When the front loading flap of our enclosed pipetting machine is down, a hand can reach in below the worktop, where a rack lift moves. I need a guard that closes this way in. It hangs on the front beam under the worktop.

Take x from mid-length and z from the beam's underside. The beam's front face is flat and 100 mm high, with M4 threads at x ±250 and ±750, z 50. The worktop's support strips lie on the beam's top. Below, the cabinet's front rail has its top at z -90, directly under the guard. The end plates' inner faces are at x ±935, but the plates stop at z -30. Below them, from z -50 down, are the cabinet's hollow end covers, open toward the cabinet. The cabinet doors' tops are at z -50 too, and their rear edges lie 46 mm in front of the beam's face.

Leave no opening wider than 12 mm. The lower edge may give 10 mm when a hand pushes it with 20 N. It is indoors and may catch drips of 70% ethanol. Yearly need: 150.

For stiffness a flat sheet would be enough, because the beam's face already holds it straight along its whole length. I laser-cut it from 1.5 mm aluminium 5052-H32, 1,860 x 190 mm, fold its lower edge forward with an inside radius of 1.5 mm, and powder coat it. Drips that gather on the fold can be wiped off with the flap down.

The fold lies 3 mm above the cabinet doors' tops, or 7 mm above the rear walls of their finger grips, and the guard ends 5 mm short of each end plate, all under the 12 mm allowed. These gaps also let it drop into place without scraping. Its top edge stays 2 mm below the beam's top, clear of the worktop.

A flat guard that reached down to the cabinet rail would miss the 12 mm limit at both ends. The end plates stop 57 mm above its lower edge, and there a hand could pass round it through the hollow end cover, by an opening about 36 mm high and over 60 mm wide. So the lower edge is folded forward, with the fold's underside at z -47 and its front edge 48 mm out from the beam's face, 2 mm past the doors' rear edges. This shuts off the way down to these openings. The 43 mm between the fold and the cabinet rail lie behind the doors, and opening a door stops the lift.

One way past the fold is still open. The doors' finger grips have no wall at the end toward the hinge. There fingers can get in behind a closed door's top edge, by an opening about 40 mm wide and 50 mm high, and on over the cabinet rail. Before the machine is used, a plate must be glued across this end of each of the four grips.

The ends are close to the end plates for the same reason. Below the plates, the upper end covers come down to z -40, which leaves a 10 mm joint above the cabinet's covers. Beside this joint, ends 11 mm short of the plates would let something 14 mm thick slip round them; at 5 mm it is about 10 mm.

The lower 47 mm hang free below the beam. If a 200 mm wide strip takes the 20 N push, it bends by 20 x 47³ / (3 x 69,000 x 56) = 0.2 mm. Midway between two screws the sheet also twists, by about 470 x 250 / (26,000 x 214) = 0.02 rad, or 1.0 mm at the edge. The ends give most, as they run 180 mm past the last screw: they twist by 940 x 180 / (26,000 x 214) = 0.030 rad, or 1.4 mm, and with only half the strip to share the push they bend by 0.4 mm. Together that is about 2 mm, well under 10 mm. Pressed down with 20 N at an end, the fold's front edge sinks by about 1.5 mm as the sheet twists and 1.5 mm as it bends, or 3 mm in all. It also moves back by about 2 mm, so the doors' tops may not catch it, but this too is well under 10 mm.

Four 4.5 mm holes match the beam's M4 threads, 48 mm below the top edge.

The part in CadQuery (millimetres):

```python
"""Deck skirt. Keeps a hand that comes in under the flap from the space below the deck

Drawn in its place in the machine: z counts from the floor, so the beam's underside is at z 890; its front face is at y -310.
"""

import cadquery as cq

THIN = 1.5
GAP = 3
CABINET_TOP = 840  # the cabinet doors' tops
BEAM_HIGH = 100
BEAM_WIDE = 50
DECK, DECK_THICK = 1000, 6
GUIDE_BASE = 4
BASE_Y, BASE_Z = (-285, 160), DECK - DECK_THICK - GUIDE_BASE - BEAM_HIGH / 2
CLEARANCE = {2: 2.4, 2.5: 2.9, 3: 3.4, 4: 4.5, 5: 5.5, 6: 6.6, 8: 9}

SKIRT_Y = BASE_Y[0] - BEAM_WIDE / 2 - THIN
SKIRT_SCREWS = [(x, 0) for x in range(-750, 751, 500)]  # ISO7380 M4x8
SKIRT_BOTTOM, SKIRT_TOP = CABINET_TOP + GAP, BASE_Z + BEAM_HIGH / 2 - 2
SKIRT_X = 930  # 5 short of the end plates
LIP_Y = SKIRT_Y + THIN - 48  # the fold's front edge, 2 past the cabinet doors' rear edges

skirt = (
    cq.Workplane("YZ", origin=(-SKIRT_X, 0, 0))
    .polyline([
        (SKIRT_Y + THIN, SKIRT_BOTTOM), (SKIRT_Y + THIN, SKIRT_TOP), (SKIRT_Y, SKIRT_TOP),
        (SKIRT_Y, SKIRT_BOTTOM + THIN), (LIP_Y, SKIRT_BOTTOM + THIN), (LIP_Y, SKIRT_BOTTOM),
    ])
    .close()
    .extrude(2 * SKIRT_X)
    # The bend, inside and outside
    .edges(cq.NearestToPointSelector((0, SKIRT_Y, SKIRT_BOTTOM + THIN)))
    .fillet(THIN)
    .edges(cq.NearestToPointSelector((0, SKIRT_Y + THIN, SKIRT_BOTTOM)))
    .fillet(2 * THIN)
    .copyWorkplane(cq.Workplane("XZ", origin=(0, SKIRT_Y, BASE_Z)))
    .pushPoints(SKIRT_SCREWS)
    .hole(CLEARANCE[4])
)

result = skirt
```
